Small rollers carry the toe end of a toy robot's feet on hard floors and table tops. Two run side by side in each foot on one fixed 2 mm steel pin, and they turn at different speeds when the robot turns. That makes 400,000 a year.

The pin's axis is 6.5 mm above the floor. The bearers on either side of the pair are 20.1 mm apart, and the opening in the sole is 14.6 mm long at the inner roller, but the mould's draft shortens it to 13.5 mm at the far end of the outer one. Should the robot tip onto one toe, its full weight of 1 kg rests on the two rollers there. No one will ever grease them.

At 6.5 mm axis height the roller is 13 mm across, which leaves 0.8 mm at each end of the sole's opening where it is longest, and still 0.25 mm where it is shortest. Two of 9.4 mm width take up 18.8 of the 20.1 mm between the bearers. The rest is side play, so they can turn independently.

Acetal slides on steel without grease. The load is light: 10 N over two rollers, or 5 N on a bore 2.2 mm wide and about 9 mm long, is roughly 0.25 N/mm².

A solid roller would cool slowly and sink out of round. So it has a rim about 1.5 mm thick and a 5.2 mm hub, joined by a 1.6 mm web in the middle. Both sides then draw straight from a mould parted at the web. The tread's edges are bevelled.

One end of the hub is sunk by 0.5 mm. The mould feeds the plastic there, and the mark it leaves can't rub on the neighbour.

The model, in FreeCAD:

```python
"""Roller."""

import FreeCAD as App
import Part
from FreeCAD import Vector

ROLLER_D = 13
ROLLER_W = 9.4
GATE_SUNK = 0.5
outside = ROLLER_D
width = ROLLER_W
bore = 2.2
hub = 5.2
sunk = GATE_SUNK

r, w, lean = outside / 2, width / 2, 0.1
half = [(bore / 2, w), (hub / 2 - lean, w), (hub / 2, 0.8), (r - 1.6, 0.8), (r - 1.6 + lean, w), (r - 0.35, w), (r - 0.04, w - 0.3)]
profile = [*half[:1:-1], *((x, z - sunk) for x, z in half[1::-1]), *((x, -z) for x, z in half), (r, 0)]
points = [Vector(x, 0, z) for x, z in profile]
face = Part.Face(Part.makePolygon(points + points[:1]))
wheel = face.revolve(Vector(0, 0, 0), Vector(0, 0, 1), 360)

result = wheel
Part.show(result)
```
